The rotor motors of our spraying quadcopter need a top cover that joins magnets, shaft and rotor hub. It should also cool the motor by drawing air up through the windings.

Depths are below the hub's seat:

- Hub: four M3 screws at (±8, ±12.5) mm.
- Shaft: pressed in, 10.04 mm in diameter, with a 14 mm head resting on the seat. A 13 mm spacer touches the cover's underside at 6.5 mm.
- Magnet ring: 78 mm outside, 75 mm bore, its rim at 7 mm. The magnets inside it begin at 10 mm.
- Windings: they stand still and reach up to 7.5 mm, out to 60 mm diameter.

Lift is up to 122 N, torque 4.7 N m and speed 4,900 rpm, in dust and wet. Nothing may exceed 78 mm in diameter. 1,600 a year.

The magnets must run true to the shaft, so the bore and the spigot for the magnet ring are turned in one chucking. 6061 keeps the spinning mass low, and anodising protects it.

The middle is 6.5 mm thick, which gives the M3 threads and the press fit their length. Its underside clears the windings by 1 mm. Outside the hub's seat the crown slopes down to the 78 mm rim. The spigot is 74.96 mm across and enters the ring by 2.5 mm, stopping 0.5 mm above the magnets.

For cooling, twelve slots 12 mm wide are milled up into the underside and out through the rim. The ribs between them throw air outward, which draws more up through the windings. Above the magnet ring each slot leaves an outlet 3 mm high. The crown stays closed over the slots, 1 mm thick at its edge, so rain doesn't fall straight in.

The part in CadQuery (millimetres):

```python
"""Motor bell, the motor's top cover. z points up, and the hub's seat lies at z = 48.
Its fan draws air up through the windings and throws it out under the crown."""

import cadquery as cq

MOTOR_D = 78
BEARING_BORE = 10
FAN_SLOTS, FAN_W, FAN_FROM, FAN_TOP = 12, 12, 21, 44   # the ribs between the slots under the crown are a centrifugal fan
YOKE_TO = 41
YOKE_BORE = 75
BELL_UNDER, BELL_RIM, BELL_TOP, BELL_FLAT_D, BELL_SPIGOT, BELL_RECESS = 41.5, 45, 48, 44, 38.5, 72
HUB_SCREWS = [(x, y) for x in (-8, 8) for y in (-12.5, 12.5)]

BELL_CROWN = [(BELL_FLAT_D / 2, BELL_TOP), (MOTOR_D / 2, BELL_RIM)]
BELL_SKIRT = [(YOKE_BORE / 2 - 0.32, BELL_SPIGOT), (YOKE_BORE / 2 - 0.02, BELL_SPIGOT + 0.3), (YOKE_BORE / 2 - 0.02, YOKE_TO), (MOTOR_D / 2, YOKE_TO)]

bell = (
    cq.Workplane("XZ")
    .polyline([(BEARING_BORE / 2, BELL_TOP), *BELL_CROWN, *BELL_SKIRT[::-1], (BELL_RECESS / 2, BELL_SPIGOT),
               (BELL_RECESS / 2, BELL_UNDER), (BEARING_BORE / 2, BELL_UNDER)])
    .close()
    .revolve(360, (0, 0, 0), (0, 1, 0))
)
fan = (
    cq.Workplane("XY", origin=(0, 0, FAN_TOP))
    .polarArray(MOTOR_D / 2, 0, 360, FAN_SLOTS)
    .slot2D(MOTOR_D - 2 * FAN_FROM, FAN_W)
    .extrude(BELL_SPIGOT - FAN_TOP)
)
screw_holes = (
    cq.Workplane("XY", origin=(0, 0, BELL_UNDER))
    .pushPoints(HUB_SCREWS)
    .circle(3 / 2)
    .extrude(BELL_TOP - BELL_UNDER)
)

result = bell.cut(fan).cut(screw_holes)
```
